- Joins a pipette's piston to its return spring, passes on the thumb's push, and lands on a sprung seat to mark the end of the measuring stroke.
- Heights are from the lower end of the operating rod, which pushes on this part but isn't fixed to it. Nothing may stand above 0.
- Rod's lower end: steel, 2.3 mm square, with its corners taken down to 2.4 mm across.
- Piston: steel, with a knurled top end 4.1 mm across and 5.4 mm long, its end face at -1.5. It must never come loose.
- Return spring: 7.4 mm outside, 0.6 mm wire, its top at -6.9. It must stay attached when the piston unit is taken out.
- Stop seat: a flat ring with a 7.8 mm bore, to be met at -7.8.
- Ribs round it leave 9.4 mm.
- Load: 30 N from the thumb; one million strokes.
- Lightly greased surroundings, 4 to 40 °C. 50,000 a year.

Everything here lies on one axis, so the head is a plain round moulding, 9.2 mm across to pass the ribs and 7.8 mm tall to reach the seat on time. I use acetal because it slides past the ribs and stands repeated landings.

The piston presses into a 4.02 mm hole, 0.08 mm under its knurled end, over the full 5.4 mm. A 1.5 mm roof is left between piston and rod. The rod's small end bears on it with 30 / 4.4 mm² = 7 MPa. The piston takes only its seal's drag; the rest of the push goes out to the spring and the skirt, and shears the roof round the piston's hole with at most 30 / (π × 4.02 × 1.5) = 1.6 MPa. Acetal bears both easily.

The spring's last coil sits in a pocket 0.9 mm deep. The pocket is 7.32 mm across, 0.08 mm tighter than the coil, so the spring comes out with the piston. Its mouth flares to 7.6 mm to let the coil in.

The skirt round the pocket lands on the seat between 7.8 and 9.2 mm diameter. That is 18.7 mm², or 1.6 MPa at 30 N.

CAD program (build123d, mm):

```python
"""Piston head. Its skirt lands on the stop seat at the first stop; its pocket grips the return spring's end coil.
The head's outline is measured up from the skirt's end, so the operating rod's lower end is at HEAD_H.
Names that end in _Z are heights above the end of the pipette's tip."""

from build123d import *

PISTON_END_D = 4.1
PITCH = 0.8
TURNS = 20
STROKE = TURNS * PITCH
BLOW_OUT = 5
PRESS = 0.08
TIP_L = 51
CONE_SEAT = 7
SPIGOT_L = 10.5
RIB_R = 4.6
PILOT_L = 1.2
CUP_FLOOR = 91.5
GUIDE_HUB = 2.5
END_COIL = 0.6
SEAT_T = 1.2
HEAD_H = 7.8
HEAD_POCKET = 0.9
HEAD_ROOF = 1.5
HOLDER_Z = TIP_L - CONE_SEAT
HANDLE_Z = 163.5
SPIGOT_Z = HANDLE_Z - SPIGOT_L
SEAT_Z = SPIGOT_Z + PILOT_L + BLOW_OUT
HEAD_Z = SEAT_Z + SEAT_T + STROKE
GUIDE_Z = HOLDER_Z + CUP_FLOOR
RETURN_SPRING = (0.6, 7.4, 21, 64, HEAD_Z + HEAD_POCKET - GUIDE_Z - GUIDE_HUB)


def outline(*corners, plane=Plane.XZ):
    """A sketch through corners (u, v), or (u, v, radius) where it is rounded."""
    with BuildSketch(plane) as sketch:
        Polygon(*[c[:2] for c in corners], align=None)
        for u, v, radius in (c for c in corners if len(c) > 2):
            fillet(sketch.vertices().sort_by_distance((u, v, 0))[0], radius)
    return sketch.sketch


pocket, hole, roof = (RETURN_SPRING[1] - PRESS) / 2, (PISTON_END_D - PRESS) / 2, HEAD_H - HEAD_ROOF
with BuildPart() as head:
    revolve(outline((pocket, HEAD_POCKET - END_COIL), (pocket + 0.15, 0), (RIB_R, 0), (RIB_R - 0.1, HEAD_H, 1.5), (0, HEAD_H),
                    (0, roof), (hole, roof), (hole, HEAD_POCKET), (pocket, HEAD_POCKET)))

result = head.part
```
